- Hangs under the front of a roller pump's top plate, supports the rotor's front bearing and carries the latch that holds the tube track shut.
- Origin: rotor middle, x rearward, z up.
- Top plate: underside z 24, y ±24, front edge x −67.
- Bearing: 16 mm outside, x −51 to −46, fixed on the shaft. It needs a little axial freedom.
- Latch: 26 wide, on a 4 mm pin along y at x −60, z −9. At rest it leans on a face at x −55.5, between z −15 and −11; pressed, its top at z 22 meets the same face. A 5 mm spring behind it at z 14 ends at x −49.
- Track: swings up from below around the nose, with its side walls at y ±21 and its floor at z −19. The nose must centre it. Behind x −46 the walls close in to y ±19, and as the track swings, their top corners sweep forward to x −55.
- Loads: 48 N up at the bearing, 44 N down at the latch pin, 13 N from the thumb.
- Wiped with 70% ethanol; 300 a year.

The nose is milled from 6061-T6, from back and front, and anodised black. The bearing pushes it up with 48 N while the latch pulls it down with 44 N, so the two loads nearly cancel inside this one piece.

- **Bearing seat:** 16.01 mm across and 5.2 mm deep, which leaves the bearing 0.2 mm of end float. A 13 mm relief behind it keeps the shaft and inner ring free.
- **Cheeks:** two cheeks 7.6 mm thick stand 26.6 mm apart, with 0.3 mm on each side of the latch. Both hold the pin, in 3.98 mm press holes.
- **Centring:** the cheeks measure 41.8 mm over their outsides, 0.1 mm a side inside the track. Their lower edges have 1.5 mm chamfers to lead the track in, and they end 1 mm above its floor.
- **Spring:** a 5.5 mm pocket, 6.5 mm deep, stops it from wandering.
- **Top joint:** two 3 mm pins locate the nose, and an M3 thread in each cheek holds it up.

The model, in CadQuery:

```python
"""Pump nose."""

import cadquery as cq

PITCH = {2.5: 0.45, 3: 0.5, 4: 0.7, 6: 1, 8: 1.25}
press = 0.02
pump_front = -67
roof = 24
nose_screws = [(-61, y) for y in (-17, 17)]
nose_dowels = [(-51.5, y) for y in (-13, 13)]
dowel_d = 3
dowel_sunk = 6
channel_half = 19
bearing_x = 46
bearing_w = 5
bearing_seat = 16.01
end_float = 0.2
track_floor = -19
cheek_half = 20.9
latch_at = (-60, 0, -9)
latch_w = 26
latch_floor = -55.5
latch_spring_at, latch_spring = (-64, 0, 14), (5, 0.5, 15)

front = pump_front + 1
nose_half = channel_half - 1

cheeks = (
    cq.Workplane("XY", origin=(front, 0, track_floor + 1))
    .box(latch_floor - front, 2 * cheek_half, roof - track_floor - 1, centered=(False, True, False))
    .edges("|X and <Z")
    .chamfer(1.5)  # the cheeks centre the rising track
)
latch_slot = cq.Workplane("XY", origin=(front, 0, track_floor)).box(
    latch_floor - front, latch_w + 0.6, roof - track_floor, centered=(False, True, False)
)

nose = (
    cq.Workplane("YZ", origin=(latch_floor, 0, 0))
    .moveTo(-nose_half, roof)
    .lineTo(-nose_half, 0)
    .threePointArc((0, -nose_half), (nose_half, 0))
    .lineTo(nose_half, roof)
    .close()
    .extrude(-bearing_x - latch_floor)
    .union(cheeks.cut(latch_slot))
)

# seats of bearing, spring and pins
bearing_face = cq.Workplane("YZ", origin=(-bearing_x, 0, 0))
nose = nose.copyWorkplane(bearing_face).circle(bearing_seat / 2).cutBlind(-(bearing_w + end_float))
nose = nose.copyWorkplane(bearing_face).circle(13 / 2).cutBlind(-(bearing_w + end_float + 1))
nose = (
    nose.copyWorkplane(cq.Workplane("YZ", origin=latch_spring_at))
    .circle(5.5 / 2)
    .cutBlind(latch_spring[2])
)
nose = (
    nose.copyWorkplane(cq.Workplane("XZ", origin=latch_at))
    .circle((4 - press) / 2)
    .cutThruAll()
)

top = cq.Workplane("XY", origin=(0, 0, roof))
for points, d, deep in (
    (nose_screws, 3, 8),
    (nose_screws, 3 - PITCH[3], 8 + 2 * PITCH[3]),
    (nose_dowels, dowel_d - press, dowel_sunk),
    (nose_dowels, dowel_d - 0.2, dowel_sunk + 1),
):
    nose = nose.copyWorkplane(top).pushPoints(points).circle(d / 2).cutBlind(-deep)

result = nose
```
